A garden robot's chassis and lid meet on a flat joint that must keep out strong water jets (IP66) for years and still seal after the lid has been off for service. The seal lies in a groove 5 mm wide that runs round a rectangle of 286 × 574 mm with 25 mm corners, from 3 to 8 mm outside that line. With the lid screwed down on hard stops the groove is 3.5 mm high, and the 18 screws stand up to 114 mm apart. Both halves are moulded plastic, so the joint isn't perfectly flat; 60,000 are needed a year.

Long gaps between screws call for a soft seal with plenty of squeeze, and repeated opening calls for one that recovers. I choose silicone, pressed as an endless ring so that there is no joint to leak.

The section is a plain rectangle, 3.2 mm wide and 4.5 mm high. The hard stops squeeze it to 3.5 mm, by 1.0 mm or 22%, which leaves room for a wavy flange.

Rubber doesn't shrink in volume, so it needs somewhere to go. The section has 14.4 mm² in a closed groove of 17.5 mm², which is 82% full. The 0.9 mm on each side takes the bulge, and also lets the ring drop into place by hand. The corners are moulded to the groove's own curve, so the ring lies there without being stretched.

The part in FreeCAD (millimetres):

```python
"""Main seal, drawn unsqueezed in its place in the robot.

x points to the robot's left, y to its tail, z up; the origin lies on the ground under the rear axle, and the groove's floor is at FLANGE_Z.
"""

import FreeCAD as App
import Part
from FreeCAD import Vector

TUB = (-143, 143, -458, 116)
TUB_R = 25
RIM_Z = 172
FLANGE_Z = 168.5
SEAL_GROOVE = (3, 8)


def tub_block(grow, z0, z1):
    x0, x1, y0, y1 = TUB
    box = Part.makeBox(x1 - x0 + 2 * grow, y1 - y0 + 2 * grow, z1 - z0, Vector(x0 - grow, y0 - grow, z0))
    corners = [e for e in box.Edges if abs(e.Vertexes[0].Z - e.Vertexes[1].Z) > 0.001]
    return box.makeFillet(TUB_R + grow, corners)


def tub_band(inner, outer, z0, z1):
    return tub_block(outer, z0, z1).cut(tub_block(inner, z0, z1))


result = tub_band(SEAL_GROOVE[0] + 0.9, SEAL_GROOVE[1] - 0.9, FLANGE_Z, RIM_Z + 1)
Part.show(result)
```
